Small part, big number: 200,000 a year. When a brake hose is clamped in its port, the soft nylon would simply be squeezed shut and creep away. We need something inside the hose end to back it up.

The hose is 5 mm outside and 2.2 mm inside. Taking the hose's cut end as zero, a brass ring closes on its outside from there to 4.6 mm up the hose. From 0.5 mm above the cut end downward, the port narrows in a 90° cone from 7.2 mm to a 2.5 mm oil passage. Mineral oil must flow through in both directions. At the 200 bar peak the oil tries to push the hose out with about 400 N. It is pressed in by hand tool at assembly.

It is a brass tube with a flange, turned from C360 bar, which cuts quickly and doesn't rust in the oil.

The stem is 2.3 mm, 0.1 over the hose's bore, so it stays put until the ring is closed. It reaches 7.2 mm into the hose, past the end of the ring at 4.6, so the nylon is backed along the whole clamped length. Two grooves, 0.8 mm wide and 2.0 mm in diameter, give the nylon edges to hold against the 400 N; the one nearer the flange lies under the ring, where the nylon is squeezed in.

The 1.2 mm bore leaves 0.4 mm of wall under the grooves. The tip is chamfered to 2.0 mm so that it starts in the 2.2 mm hose.

The flange is 4.6 mm across and 0.8 mm thick. It stops the push at the right depth and stays inside the hose's 5 mm, so the ring slides over it.

The part in CadQuery (millimetres):

```python
"""Insert. z = 0 is the flange's face toward the oil passage; z runs up the hose, whose cut end lies at z = 0.8."""

import cadquery as cq

HOSE_BORE = 2.2
INSERT_L, INSERT_BORE, INSERT_HEAD_D = 8, 1.2, 4.6

INSERT_HEAD = 0.8
BARB_D, BARB_GROOVE, BARBS = HOSE_BORE + 0.1, (2, 0.8), (3, 5.5)
INSERT = [
    (INSERT_HEAD_D / 2, 0),
    (INSERT_HEAD_D / 2, INSERT_HEAD),
    (BARB_D / 2, INSERT_HEAD),
    (BARB_D / 2, INSERT_L - 0.6),
    (BARB_D / 2 - 0.15, INSERT_L),
]


def ring(d, bore, height):
    return cq.Workplane("XY").circle(d / 2).circle(bore / 2).extrude(height)


part = (
    cq.Workplane("XZ")
    .polyline([(INSERT_BORE / 2, 0), *INSERT, (INSERT_BORE / 2, INSERT_L)])
    .close()
    .revolve(360, (0, 0, 0), (0, 1, 0))
)
for z in BARBS:
    part = part.cut(ring(4, *BARB_GROOVE).translate((0, 0, z)))

result = part
```
